- Job: the turning lid of an outdoor camera bracket. It keeps rain off the drive and passes the camera's load from hinge to hub.
- Datum: pan axis and the hub's top face, on which it sits.
- Hub: 17.2 mm bore, and a slot 1.6 wide and 2.1 deep in its rim at 0 degrees, which is the rear. Its lugs sweep radius 24.2, from 7.2 to 13.4 down. Round each of its three blind screw holes a 3.5 x 1 mm O-ring lies in a seat 0.8 deep.
- Fixed post in the hub's bore: its top 0.4 down, with a circlip that reaches radius 7, from 1.4 to 2.2 down. The cap turns round them without touching.
- Fixed cup: lip of 26 mm outside radius, its top 11.15 down. Around it a shoulder lies 15.8 down, falling to 16.15 at radius 27.3.
- Steel hinge above: flat T-shaped foot, from 23.1 ahead of the axis to 13.3 behind, its cross bar 41 wide, underside 1.7 up, with a 4.25 mm centre hole. Three 2.9 mm screws at radius 19.5, at 60, 180 and 300 degrees, go through foot and cap into the hub.
- Camera plate, tilting on the hinge: at 23 degrees upward, its full tilt, its tail stops on the cap's rear edge. The domed head of its rear camera screw then dips to 2.2 up, 21 behind the axis.
- No rubbing contact with the cup, and no standing water.
- Sun and rain, -25 to 55 C; 30,000 a year.

Rain has to be kept out without touching the cup. The skirt, of 26.5 mm inside radius at its mouth, hangs round the lip with a 0.5 mm gap and overlaps it by 4.3 mm. Its rim ends 0.7 mm above the outer edge of the shoulder, so water runs out below it. Rain can also follow the screws through their 3.3 mm holes. The cap's flat underside squeezes the hub's O-rings by 0.2 mm, which keeps that water in the blind holes.

The part is moulded in ASA, which needs no paint in sunlight. A ring spigot of 17 mm centres it in the hub, and a rib in the slot fixes its angle.

The top is 2.7 mm thick. The hinge's foot lies in a recess 1 mm deep with its own outline plus 0.3 mm, centred by a 4 mm peg. That leaves 1.7 mm of plastic, squeezed between steel and hub by the screws, so the cap needs no threads of its own. A gutter 8 mm wide drains the recess to the rear.

The top edge is chamfered, and shallow bands mark nose and sides.

CAD program (CadQuery, mm):

```python
"""Cap, right way up on the pan axis. Z = 0 is its rim; the hub's top face, the brief's datum, is at z = 15.45.

SEAM_Z, CAP_Z and CAP_TOP are heights in the whole bracket; only their differences count here.
"""

import math
import cadquery as cq

WALL = 2.3
DRAFT = 1.5  # faces that show
INNER_DRAFT = 0.6  # ribs, bosses and bores
RIB = 1.3
CLEAR = 3.3
DRUM_R = 27.6
SEAM_Z, SEAM_GAP = 50, 0.7
SEAM_FALL = 0.35  # the seam's floor sheds rain outward
LIP_R, LIP_H, LIP_GAP = 26, 5, 0.5  # the cap's skirt runs round an unbroken lip
HUB_R = 21.9
HUB_RIM = 1.6
SPIGOT_D = 17
SPIGOT_H = 2
KEY_H = 1.8
CAP_Z, CAP_TOP = SEAM_Z + SEAM_GAP / 2, 68.5
CAP_T = 2.7
CAP_CHAMFER_W, CAP_CHAMFER_H = 2.2, 2.8
CAP_BAND_W, CAP_BAND_PITCH = 2.4, 4.8  # three on the nose and three on each side
NOSE_BAND_H, SIDE_BAND_H = 0.9, 0.45
SCREW_R, SCREW_ANGLES = 19.5, (60, 180, 300)
PEG_D = 4
FOOT_SUNK, FOOT_PLAY = 1, 0.3  # the foot lies in a recess of its own outline
GUTTER_W = 8  # drains the recess rearward, and clears the rear camera screw at full upward tilt
FOOT_HALF = 12
FOOT_FRONT, FOOT_REAR = -15.8, 4.6  # ends of the cheeks
FOOT_NOSE = [(-23.1, 2.2, 2.6), (FOOT_FRONT, 8.6, 1)]
FOOT_BAR = [(FOOT_REAR, 8.2, 0.7), (6.2, 8.2, 0.7), (6.2, 20.5, 3.4), (13.3, 20.5, 3.4)]


def run(height, angle):
    """How far a face leans over a height."""
    return height * math.tan(math.radians(angle))


def polar(radius, angle):
    return radius * math.cos(math.radians(angle)), radius * math.sin(math.radians(angle))


def mirrored(corners):
    """A whole outline from its half at +y."""
    return corners + [(x, -y, r) for x, y, r in reversed(corners)]


def rounded(corners):
    """A polygon of (x, y, corner radius)."""
    outline = cq.Wire.makePolygon([cq.Vector(x, y, 0) for x, y, _ in corners], close=True)
    for x, y, radius in corners:
        if radius:
            corner = cq.Vector(x, y, 0)
            nearest = min(outline.Vertices(), key=lambda v: (v.Center() - corner).Length)
            outline = outline.fillet2D(radius, [nearest])
    return outline


def turned(corners):
    """A solid of revolution about Z from (radius, z, corner radius)."""
    return (
        cq.Workplane("XY")
        .add(rounded(corners))
        .toPending()
        .revolve(360, (0, 0, 0), (0, 1, 0))
        .rotate((0, 0, 0), (1, 0, 0), 90)
    )


def radial_rib(angle, inner, outer, z0, z1, thickness=RIB):
    """A drafted rib that stands on z0, of this thickness at its top."""
    grow = run(abs(z1 - z0), INNER_DRAFT)
    return (
        cq.Workplane(cq.Plane((0, 0, z0), (1, 0, 0), (0, 0, z1 - z0)))
        .center((inner + outer) / 2, 0)
        .rect(outer - inner + 2 * grow, thickness + 2 * grow)
        .extrude(abs(z1 - z0), taper=INNER_DRAFT)
        .rotate((0, 0, 0), (0, 0, 1), angle)
    )


def cap_profile(grow=0.0):
    """Half the cap's outside, from its rim at z = 0."""
    height = CAP_TOP - CAP_Z
    side = DRUM_R - run(height - CAP_CHAMFER_H, DRAFT)
    rim = DRUM_R + grow
    return [(0, 0, 0), (rim, 0, 0), (side + grow, height - CAP_CHAMFER_H, 2.5), (side - CAP_CHAMFER_W + 0.6 * grow, height, 1.5), (0, height, 0)]


height = CAP_TOP - CAP_Z
ceiling, skirt, wall_r = height - CAP_T, LIP_R + LIP_GAP, DRUM_R - WALL

cap = turned(cap_profile())
for angle, proud in ((90, SIDE_BAND_H), (180, NOSE_BAND_H), (270, SIDE_BAND_H)):
    bands = (
        cq.Workplane("XY")
        .center(DRUM_R, 0)
        .rarray(1, CAP_BAND_PITCH, 1, 3)
        .rect(10, CAP_BAND_W + 0.2)
        .extrude(height, taper=INNER_DRAFT)
        .rotate((0, 0, 0), (0, 0, 1), angle)
    )
    cap = cap.union(turned(cap_profile(proud)).intersect(bands))

inside = wall_r - run(ceiling - LIP_H, DRAFT)
cap = cap.cut(turned([
    (0, 0, 0), (skirt + 0.4, 0, 0), (skirt, SEAM_FALL, 0), (skirt - run(LIP_H, DRAFT), LIP_H, 0), (wall_r, LIP_H, 0),
    (inside, ceiling - 1.3, 1), (inside - 0.8, ceiling, 1), (0, ceiling, 0),
]))

screws = (
    cq.Workplane("XY", origin=(0, 0, ceiling))
    .pushPoints([polar(SCREW_R, angle) for angle in SCREW_ANGLES])
    .circle(CLEAR / 2)
    .extrude(CAP_T)
)
cap = cap.cut(screws)

foot = (
    cq.Workplane("XY")
    .add(rounded(mirrored([*FOOT_NOSE, (FOOT_FRONT, FOOT_HALF, 0), (FOOT_BAR[2][0], FOOT_HALF, 0), *FOOT_BAR[2:]])))
    .toPending()
    .offset2D(FOOT_PLAY)
    .extrude(FOOT_SUNK)
)
gutter = cq.Workplane("XY").box(DRUM_R, GUTTER_W, FOOT_SUNK, centered=(False, True, False))
cap = cap.cut(foot.union(gutter).translate((0, 0, height - FOOT_SUNK)))

peg = cq.Solid.makeCone(PEG_D / 2, PEG_D / 2 - 0.15, FOOT_SUNK, pnt=cq.Vector(0, 0, height - FOOT_SUNK))
cap = cap.union(cq.Workplane(obj=peg))

spigot, end = SPIGOT_D / 2, ceiling - SPIGOT_H  # a spigot and a key go into the hub
cap = cap.union(turned([(spigot - 1.2, ceiling, 0), (spigot - 1.1, end, 0), (spigot - 0.3, end, 0), (spigot - 0.05, end + 0.3, 0), (spigot, ceiling, 0)]))
cap = cap.union(radial_rib(0, HUB_R - 2 * HUB_RIM, HUB_R + 0.5, ceiling, ceiling - KEY_H))

result = cap
```
